- Carries the input shaft of a robot's shoulder reducer, so that belt pull stays off the reducer's wave generator.
- Datum: outer face of the cheek on the shaft's axis; z outwards.
- The cheek is 9 mm thick with a 56 H7 bore. Behind it the reducer has a 56 mm recess, 3.7 mm deep, and must be centred by this part.
- Six M5 × 20 pass through this part and the cheek into the reducer, on 82 mm.
- Shaft: 10 mm, in two bearings 10 × 22 × 6, with a 12 × 22 × 3 seal on the reducer's side. It runs at up to 4,000 rpm with about 30 N of working belt pull.
- The pulley starts at z = 8, and the belt passes over the screw heads from z = 9.5.
- Reducer grease must not reach the belt.
- 1,200 a year.

Cheek and reducer share a diameter of 56 mm, so one pilot 12 mm long can centre both. I turn the part from 6061, with pilot and bearing bore concentric.

The flange is 93 mm across and only 3 mm thick. With 5 mm screw heads it reaches z = 8 and leaves 1.5 mm under the belt.

Both bearings slide into a 22 mm bore against a lip of 18 mm at the outer end. A circlip groove holds them from inside, and the seal follows behind it. The outer bearing reaches z = 5, into a 30 mm boss, which brings it within 3 mm of the pulley.

Grease could still creep round the outside of the pilot. A groove of 54.4 mm takes an O-ring of 1 mm cord there. The gap to the recess is 0.8 mm, so the cord is squeezed by a fifth.

The part in CadQuery (millimetres):

```python
"""J2 cartridge."""

import cadquery as cq

LEAD_IN = 0.5
SLIP = 0.03
CLEARANCE = 5.5
REDUCER_FLANGE, REDUCER_PCD, REDUCER_SCREWS = 93, 82, 6
FORK_BORE, FORK_PAD, PILOT_DEPTH = 56, 9, 3
INPUT_BEARING = (10, 22, 6)
CARTRIDGE_FLANGE = 3
CIRCLIP_GROOVE = (23, -8.1, 1.1)
SEAL_GROOVE = (54.4, -11, -9.7)


def cartridge():
    """Carries the input shaft's bearings and seal in an H7 bore, and centres the reducer on its cheek"""
    foot = -FORK_PAD - PILOT_DEPTH
    return (
        cq.Workplane("XY", origin=(0, 0, foot))
        .circle((FORK_BORE - SLIP) / 2)
        .extrude(-foot)
        # flange with its screw holes
        .faces(">Z").workplane()
        .circle(REDUCER_FLANGE / 2)
        .extrude(CARTRIDGE_FLANGE)
        .faces(">Z").workplane()
        .polarArray(REDUCER_PCD / 2, 0, 360, REDUCER_SCREWS)
        .hole(CLEARANCE)
        # spigot
        .faces(">Z").workplane(origin=(0, 0, 0))
        .circle(30 / 2)
        .extrude(7 - CARTRIDGE_FLANGE)
        # stepped bore
        .faces(">Z").workplane(origin=(0, 0, 0))
        .hole(18)
        .faces("<Z").workplane(origin=(0, 0, 0))
        .hole(INPUT_BEARING[1], 5 - foot)
        .faces("<Z or >Z").edges()
        .chamfer(LEAD_IN)
    )


d, z, wide = CIRCLIP_GROOVE
circlip_groove = cq.Workplane("XY", origin=(0, 0, z)).circle(d / 2).extrude(wide)

d, low, high = SEAL_GROOVE
seal_groove = (
    cq.Workplane("XY", origin=(0, 0, low))
    .circle(FORK_BORE / 2)
    .circle(d / 2)
    .extrude(high - low)
)

result = cartridge().cut(circlip_groove).cut(seal_groove)
```
